This plate closes the inner side of a toy's hollow right arm and makes the arm turn with its shoulder shaft by friction. Datum: shaft axis, in the plane of the arm shell's rim, seen from outside, y up.

- The rim runs round four lobes: (0, 0) radius 8.5; (-15, -5) radius 6.5; (-11.5, -20) radius 7; (-9.5, -33) radius 5.5. Hollow curves of radius 7, 2.5, 4, 12 and 8 join them, clockwise from the first lobe.
- The shell has a tab, 2.2 wide and 0.25 thick, on each lobe, at 65°, 155°, 330° and 200° in that order.
- The shaft is 2.8 across. Its collar, 4 across, faces the plate 1.25 behind the rim plane; the torso wall is at 1.35.
- A leaf spring 11.1 × 4 turns with the shaft. Its tips press toward the torso with 6 N, 0.7 behind the rim plane.
- The arm slips at 5 N mm and may be turned all round.
- 30,000 a year.

The spring and the collar grip the plate from opposite sides, at different depths, so a flat plate won't do. I press it from 0.25 mm DC01, tinned so that it stays bright, and give it two steps toward the torso.

The first is a dish 0.7 mm deep that follows the whole outline and stiffens it. At the shoulder its floor has a radius of 6.0 mm. The spring's corners sweep 5.9, so it turns freely with its tips on the floor.

The second is a round boss, 0.3 mm higher, with a 2.95 mm bore for the shaft. Only the boss meets the collar. It stays 0.1 mm off the torso wall, while the dish clears it by 0.4 and doesn't scrape.

The rim stands 0.35 mm outside the shell, to give it a seat. Four notches let the shell's tabs pass and fold over. The cut rim is not folded over. Its bare 0.25 mm edge stands out where a child grips the arm to turn it, and a burr there can cut. So I have the plates tumbled before tinning, until no burr is left and the edges are rounded to about 0.1 mm. That leaves 0.25 mm of flat rim outside the shell, whose wall keeps its whole seat. The model has this rounding all along the rim; only the notches and the bore are drawn square.

The model, in FreeCAD:

```python
"""Right arm plate."""

import FreeCAD as App
import Part
from FreeCAD import Vector
from math import acos, atan2, cos, degrees, hypot, radians, sin, tan

TIN = 0.25
TAB_W = 2.2
TAB_R = 0.15
SLOT_PLAY = 0.3
SHOULDER, ELBOW, WRIST, HAND = ((0, 0), 8.5), ((15, -5), 6.5), ((11.5, -20), 7), ((9.5, -33), 5.5)
ARM_LOBES = (SHOULDER, WRIST, HAND, WRIST, ELBOW)
ARM_BLENDS = (7, 2.5, 4, 12, 8)
ARM_RIM, DISH_INSET, DISH_DEEP, BOSS_R, BOSS_H = 0.35, 1.7, 0.7, 3.2, 0.3
RIM_EDGE = 0.1  # the rounding that tumbling gives the cut edges
ARM_TABS = ((SHOULDER, 115), (ELBOW, 25), (WRIST, 210), (HAND, 340))
ARM_SEAT_D = 2.8
LOOSE_PLAY = 0.15


def polar(radius, angle, centre=(0, 0)):
    return centre[0] + radius * cos(radians(angle)), centre[1] + radius * sin(radians(angle))


def lobed(lobes, blends, inset=0.0, z=0.0):
    """An outline that runs anticlockwise round the lobes, with a hollow blend from each to the next."""
    hollows = []
    for (a, ra), (b, rb), blend in zip(lobes, lobes[1:] + lobes[:1], blends):
        span, way = hypot(b[0] - a[0], b[1] - a[1]), degrees(atan2(b[1] - a[1], b[0] - a[0]))
        leave = way - degrees(acos((span**2 + (ra + blend) ** 2 - (rb + blend) ** 2) / (2 * span * (ra + blend))))
        centre = polar(ra + blend, leave, a)
        hollows.append((leave, degrees(atan2(centre[1] - b[1], centre[0] - b[0])), centre))

    def arc(centre, radius, start, sweep):
        points = [Vector(*polar(radius, start + sweep * k / 2, centre), z) for k in range(3)]
        return Part.Arc(*points).toShape()

    edges = []
    for i, (centre, radius) in enumerate(lobes):
        arrive = hollows[i - 1][1]
        leave, next_arrive, hollow = hollows[i]
        edges.append(arc(centre, radius - inset, arrive, (leave - arrive) % 360))
        edges.append(arc(hollow, blends[i] + inset, leave + 180, -((leave - next_arrive) % 360)))
    return Part.Wire(edges)


def dish_form(inset):
    """What stands out of the arm plate toward the torso: a dish, and a boss that bears on the shaft's collar."""
    top, shrink = inset - TIN, inset * tan(radians(22.5))
    sections = [lobed(ARM_LOBES, ARM_BLENDS, DISH_INSET + shrink + deep, top - deep) for deep in (0, DISH_DEEP)]
    dish = Part.makeLoft(sections, True, True)
    boss = Part.makeCone(BOSS_R - shrink, BOSS_R + BOSS_H - shrink, BOSS_H, Vector(0, 0, top - DISH_DEEP - BOSS_H))
    return dish.fuse(boss)


def arm_notches():
    """Where the shell's tabs pass the rim."""
    length, width = 2 * (TIN + TAB_R + 0.15), TAB_W + SLOT_PLAY
    notches = []
    for (centre, radius), angle in ARM_TABS:
        notch = Part.makeBox(length, width, 2, Vector(-length / 2, -width / 2, -1))
        notch = notch.rotated(Vector(0, 0, 0), Vector(0, 0, 1), angle)
        notches.append(notch.translated(Vector(*polar(radius, angle, centre), 0)))
    return notches


ARM_BORE = ARM_SEAT_D + LOOSE_PLAY


def make_left_arm_plate():
    plate = Part.Face(lobed(ARM_LOBES, ARM_BLENDS, -ARM_RIM)).extrude(Vector(0, 0, -TIN))
    rims = [e for e in plate.Edges if e.BoundBox.ZLength < TIN / 2]
    plate = plate.makeFillet(RIM_EDGE, rims)  # a child grips the arm here
    for notch in arm_notches():
        plate = plate.cut(notch)
    plate = plate.fuse(dish_form(0))
    plate = plate.cut(dish_form(TIN))
    return plate.cut(Part.makeCylinder(ARM_BORE / 2, 4, Vector(0, 0, -2)))


result = make_left_arm_plate().mirror(Vector(0, 0, 0), Vector(1, 0, 0))
Part.show(result)
```
